A dispensing head at 70 °C rides on a small vertical guide that must stay cool. This part joins the two. Datum: x outward from its inner face, y forward negative from the mounting plate's front, z down negative from its top.

Inside: a guide block 27 wide (y) and 34.7 high, centred at y -42, z -27.35, M3 threads 20 (y) by 15 (z); its face lies at x = 1. Outside, from x = 10: the hot holder, y -73 to -18, z -102 to -42, with M4 threads at y -38, z -67 and -92, and 4 mm pins at y -24, same heights. An adjusting lug inside and a cool syringe clamp outside are drawn together by two M3 screws at y -22.5 and -7.5, z -32.

Stay in front of y = 0. A needle that lands pushes up with 20 N. The head must sit upright. Forty a year.

Heat and position settle this one. Glass-cloth phenolic laminate is stiff enough to locate the head and passes little heat: over the 52 x 58 mm contact, 0.3 x 0.003 x 45/0.01 gives about 4 W.

The plate is 10 thick, 69 wide and 100 high. A groove 1 mm deep takes the guide block. Its rear flank sets the head upright, and 0.3 mm of room at the front lets the block be pushed against it.

No metal may join hot to cool. The holder's M4 screws are therefore sunk from the inner face and the guide block's M3 screws from the outer one, so each ends in its own neighbour. The two M3 clamp screws do run through, but both their ends are cool. Slip holes take the holder's pins.

It is milled from laminate, groove first, then counterbored from both faces. It needs no coating.

The part in CadQuery (millimetres):

```python
"""Right barrier."""

import cadquery as cq


def grid(ys, zs):
    """All the points that have one of these y and z."""
    return [(y, z) for y in ys for z in zs]


def pair(half, middle=0):
    return (middle - half, middle + half)


CLEAR = {3: 3.4, 4: 4.5, 5: 5.5, 6: 6.6, 8: 9}
SINK = {3: (6.5, 3.5), 4: (8, 4.5), 5: (10, 5.5), 6: (11, 6.5), 8: (15, 8.5)}  # counterbore: diameter, depth
DOWEL = (4, 14)
SLIP = 0.02
GUIDE_12 = dict(w=12, h=8, waist=10, pitch=25, m=3, hole=3.5, head=6, sink=4.5, top=13, gap=3, wide=27, long=34.7, steel=21.7, bx=15, by=20, deep=3.5, screw=10, fix=10)
BARRIER_T = 10
BARRIER_Y = (-70, -1)
BARRIER_H = 100
HEAD_LIFT = 10
HEAD_RAIL_Y = -42
BLOCK_GROOVE = 1
BLOCK_ROOM = 0.3
HEAD_BLOCK_Z = -HEAD_LIFT - GUIDE_12["long"] / 2
HEAD_BLOCK_SCREWS = grid(pair(GUIDE_12["by"] / 2, HEAD_RAIL_Y), pair(GUIDE_12["bx"] / 2, HEAD_BLOCK_Z))
LUG = (10, 24, 12)
LUG_Y = -15
HEAD_SPRING = dict(wire=0.7, outer=8, active_coils=10, free_length=36, fitted_length=26)
LUG_TOP = -HEAD_SPRING["fitted_length"]
LUG_SCREWS = grid(pair(7.5, LUG_Y), [LUG_TOP - LUG[2] / 2])
HOLDER_SCREWS, HOLDER_DOWELS = (grid([y], (-67, -92)) for y in (-38, -24))

front, rear = pair(GUIDE_12["wide"] / 2, HEAD_RAIL_Y)
groove_y = front - BLOCK_ROOM

plate = cq.Workplane(origin=(0, BARRIER_Y[0], -BARRIER_H)).box(
    BARRIER_T, BARRIER_Y[1] - BARRIER_Y[0], BARRIER_H, centered=False
)
groove = cq.Workplane(origin=(0, groove_y, -BARRIER_H)).box(
    BLOCK_GROOVE, rear - groove_y, BARRIER_H, centered=False
)

outer = cq.Workplane("YZ", origin=(BARRIER_T, 0, 0))
floor = cq.Workplane("YZ", origin=(BLOCK_GROOVE, 0, 0))

result = (
    plate.cut(groove)
    .copyWorkplane(outer)
    .pushPoints(HEAD_BLOCK_SCREWS)
    .cboreHole(CLEAR[3], SINK[3][0], 4)
    .copyWorkplane(outer)
    .pushPoints(LUG_SCREWS)
    .hole(CLEAR[3])
    .copyWorkplane(outer)
    .pushPoints(HOLDER_SCREWS)
    .hole(CLEAR[4])
    .copyWorkplane(floor)
    .pushPoints(HOLDER_SCREWS)
    .circle(SINK[4][0] / 2)
    .extrude(SINK[4][1], combine="cut")
    .copyWorkplane(outer)
    .pushPoints(HOLDER_DOWELS)
    .hole(DOWEL[0] + SLIP)
)
```
